Cooling air and all the power leave a telecom power unit at its rear. This part closes that end: 50,000 pieces a year, for dry rooms up to 45 °C.

Positions in mm: x from the left side, y back from the front face, z up from the underside.

- It fits between side walls with inner faces at x = 2.42 and 116.38, a floor at z = 1.21 and a cover at z = 83.09. Its outer face is at y = 265.
- M3 screws come in through both side walls at y = 256, z = 28 and 56, and must find thread here.
- A connector housing, 92 x 13, passes through, centred at x = 59, z = 14.1.
- A standoff with an M3 thread ends against its inner face at x = 74, z = 63.6, and steadies a 150 g heat sink.
- Insulating film on the floor ends at y = 260.8.
- Air: 14 l/s, at under 5 m/s through the openings. No opening may pass a 6 mm rod.

The air sets the pattern. At 5 m/s, 14 l/s needs 2,800 mm² of opening. Square vents of 5 mm at 6.3 mm pitch leave webs of 1.3 mm, just over the sheet's 1.21 mm. A field of 17 by 9, less two vents that would cut into the standoff's seat, gives 151 x 25 = 3,775 mm², or 3.7 m/s. The die pierces them in two strokes, like the squares of a chessboard, so that no web is cut on both sides at once.

The wall is stamped from galvanised coil. Side flanges 14 mm deep lie inside the unit's walls and carry four tapped collars. Sheet plus collar gives 2.4 mm of thread, an M3 nut's height. Short lips, 4 mm deep, lie on the floor and under the cover to close the edges, and the lower one stops just behind the film.

The connector's window is 93 x 14 mm, 0.5 mm clear all round. The standoff's screw gets a 3.4 mm hole.

CAD program (CadQuery, mm):

```python
"""Rear wall."""

import math
import cadquery as cq

BODY_W, BODY_D, BODY_H = 118.5, 265, 84
THIN = 0.91
THICK = 1.21
CASE_R = 1
LEFT, RIGHT = THICK, BODY_W - THIN  # outer faces of the base's walls
REAR_FLANGE, REAR_LIP = 14, 4  # the lips lie on the floor and under the cover
REAR_Z = (THICK, BODY_H - THIN)
VENT, VENT_PITCH, VENT_COUNT, VENT_Z = 5, 6.3, (17, 9), 51
BRACE_AT = (74, VENT_Z + 2 * VENT_PITCH)  # ties the output sink to the rear wall
VENT_GRID = [((LEFT + RIGHT) / 2 + (i - (VENT_COUNT[0] - 1) / 2) * VENT_PITCH, VENT_Z + (j - (VENT_COUNT[1] - 1) / 2) * VENT_PITCH)
             for i in range(VENT_COUNT[0]) for j in range(VENT_COUNT[1])]
VENTS = [spot for spot in VENT_GRID if math.dist(spot, BRACE_AT) > VENT]
M3, M3_CLEAR = 3, 3.4
COLLAR_H = 1.2
REAR_SCREWS = [(256, z) for z in (28, 56)]
PCB = 1.6
STANDOFF_H = 6
DECK = STANDOFF_H + PCB
SEATS = {"J1": ("connector", 59, 255.5, 0)}
PLUG = (92, 21, 13)
PLUG_PLAY = 0.5
WINDOW, WINDOW_AT = (PLUG[0] + 2 * PLUG_PLAY, PLUG[2] + 2 * PLUG_PLAY), (SEATS["J1"][1], DECK + PLUG[2] / 2)


def size(span):
    return span[1] - span[0]


def folded(plane, width, depth, length):
    """Channel of bent sheet, open to the front, with its back on the rear of the body."""
    w = width / 2
    return (
        cq.Workplane(plane, origin=((LEFT + RIGHT) / 2, BODY_D, sum(REAR_Z) / 2))
        .moveTo(-w, -depth)
        .lineTo(-w, -bend)
        .tangentArcPoint((bend, bend))
        .lineTo(w - bend, 0)
        .tangentArcPoint((bend, -bend))
        .lineTo(w, -depth)
        .lineTo(w - THICK, -depth)
        .lineTo(w - THICK, -bend)
        .tangentArcPoint((-CASE_R, CASE_R))
        .lineTo(-w + bend, -THICK)
        .tangentArcPoint((-CASE_R, -CASE_R))
        .lineTo(-w + THICK, -depth)
        .close()
        .extrude(length / 2, both=True)
    )


def tapped_collars(body, x, depth):
    """Collars on a side flange, from its outer face at x inward."""
    flange = cq.Workplane("YZ", origin=(x, 0, 0)).pushPoints(REAR_SCREWS)
    collars = flange.circle((M3 + THICK) / 2).extrude(depth)
    holes = flange.circle(M3 / 2).extrude(depth)
    return body.union(collars).cut(holes)


bend = THICK + CASE_R
width, height = RIGHT - LEFT - 2 * THICK, size(REAR_Z)
wall = folded("XY", width, REAR_FLANGE, height - 2 * bend)
wall = wall.union(folded("ZY", height, REAR_LIP, width - 2 * bend))

wall = tapped_collars(wall, LEFT + THICK, THICK + COLLAR_H)
wall = tapped_collars(wall, RIGHT - THICK, -(THICK + COLLAR_H))

rear = cq.Workplane("XZ", origin=(0, BODY_D, 0))
wall = (
    wall.cut(rear.pushPoints([BRACE_AT]).circle(M3_CLEAR / 2).extrude(THICK))
    .cut(rear.pushPoints([WINDOW_AT]).rect(*WINDOW).extrude(THICK))
    .cut(rear.pushPoints(VENTS).rect(VENT, VENT).extrude(THICK))
)

result = wall
```
